A 12 V magnet needs a former for 824 turns of wire, 0.33 mm over its enamel, that also guides and stops the plunger; the winding may reach 106 °C. Heights are from its base, which stands on the magnet's core: the core fills 10.5 mm of the bore up to 5.8 mm, the 10.2 mm plunger must stop with its shoulder at 13.7 mm while its 9.2 mm neck passes on, and a flux washer with a 9.9 mm hole, countersunk to 11.1 mm, lies at 14.7 mm and is to be centred. The surrounding can is 28 mm inside, with a 10 mm wide notch at the top on one side; outside it, a fixed rib 1.8 mm thick, which begins 21 mm from the axis, must keep the former from turning, and both wire ends leave there. Yearly, 200,000.

Thin even walls, insulation and heat suggest glass-filled nylon, PA6-GF30, injection moulded with two slides for the winding space.

The tube is 12.4 mm outside, with a bore that narrows from 10.8 to 10.5 mm. Between the cheeks there is 12.7 mm, enough for 37 turns in a layer and half a turn to climb to the next, so 824 turns take 22 layers and reach 26.9 mm. The cheeks are 27.3 mm across and thin from 1 to 0.85 mm toward the rim, which drafts them for the slides.

At the top a 9.4 mm lip guides the neck with 0.1 mm all round and stops the shoulder. A low cone round it enters the washer's countersink and centres it.

A fork 8 mm wide runs out through the notch. Its 2.6 mm slot fits over the rib and takes the inner wire end. Two posts stand out 2.5 mm from the fork's sides, 18 mm from the axis, for tying off both ends. They are clear of the wire while the bobbin spins.

The model, in OpenSCAD:

```openscad
// Bobbin. It stands on z = 0, on the pole's foot. The lip guides and stops the armature, and its cone centres the flux washer.

$fn = 96;
eps = 0.01;

SHEET = 1.5;
COVER_TOP = 53;
RING_H = 1.2;
COVER_UNDER = COVER_TOP - SHEET;
LEDGE_Z = 32.2;
CAN_T = 1.2;
FOOT_H = 1.2;
FLUX_HOLE = 9.9;
FLUX_T = 2;
FLUX_SINK = 0.6;
TUBE_D = 12.4;
TUBE_BORE = 10.8;
LIP_D = 9.4;
CHEEK_D = 27.3;
CHEEK_T = 1;
CHEEK_EDGE = 0.4;
FORK_L = 23;
FORK_W = 8;
FORK_SLOT = 2.6;
// posts on the fork's sides, clear of the wire as the bobbin spins; the winding's ends are tied off on them
TIE_X = -18;
TIE_W = 1.6;
TIE_L = 2.5;
WAVE_H = 1.4;
POLE_Z = LEDGE_Z + CAN_T;
WAVE_Z = COVER_UNDER + RING_H - WAVE_H;
FLUX_Z = WAVE_Z - FLUX_T;
BOBBIN_Z = POLE_Z + FOOT_H;

high = FLUX_Z - BOBBIN_Z;
sink = FLUX_HOLE / 2 + FLUX_SINK - 0.05;
tube = TUBE_D / 2;
cheek = CHEEK_D / 2;
thin = CHEEK_T - 0.15;

module bobbin() {
    rotate_extrude()
        polygon([
            [TUBE_BORE / 2, 0], [cheek - CHEEK_EDGE, 0], [cheek, CHEEK_EDGE], [cheek, thin], [tube, CHEEK_T],
            [tube, high - CHEEK_T], [cheek, high - thin], [cheek, high], [sink, high], [sink - CHEEK_EDGE, high + CHEEK_EDGE],
            [LIP_D / 2, high + CHEEK_EDGE], [LIP_D / 2, high - CHEEK_T], [TUBE_BORE / 2 - 0.15, high - CHEEK_T],
        ]);
}

// The fork keys the bobbin to can and housing; its slot takes the winding's inner lead.
module fork() {
    translate([-(FORK_L + tube + 1) / 2, 0])
        offset(r = 1) offset(delta = -1)
            square([FORK_L - tube - 1, FORK_W], center = true);
}

module ties() {
    translate([TIE_X, 0])
        square([TIE_W, FORK_W + 2 * TIE_L], center = true);
}

module slot() {
    translate([-tube - 0.3 - FORK_L / 2, 0])
        hull()
            for (side = [-1, 1])
                translate([side * (FORK_L - FORK_SLOT) / 2, 0])
                    circle(d = FORK_SLOT);
}

difference() {
    union() {
        bobbin();
        // downwards from the upper cheek's top face
        translate([0, 0, high])
            mirror([0, 0, 1])
                linear_extrude(height = thin) {
                    fork();
                    ties();
                }
    }
    translate([0, 0, high - CHEEK_T - eps])
        linear_extrude(height = CHEEK_T + 2 * eps)
            slot();
}
```
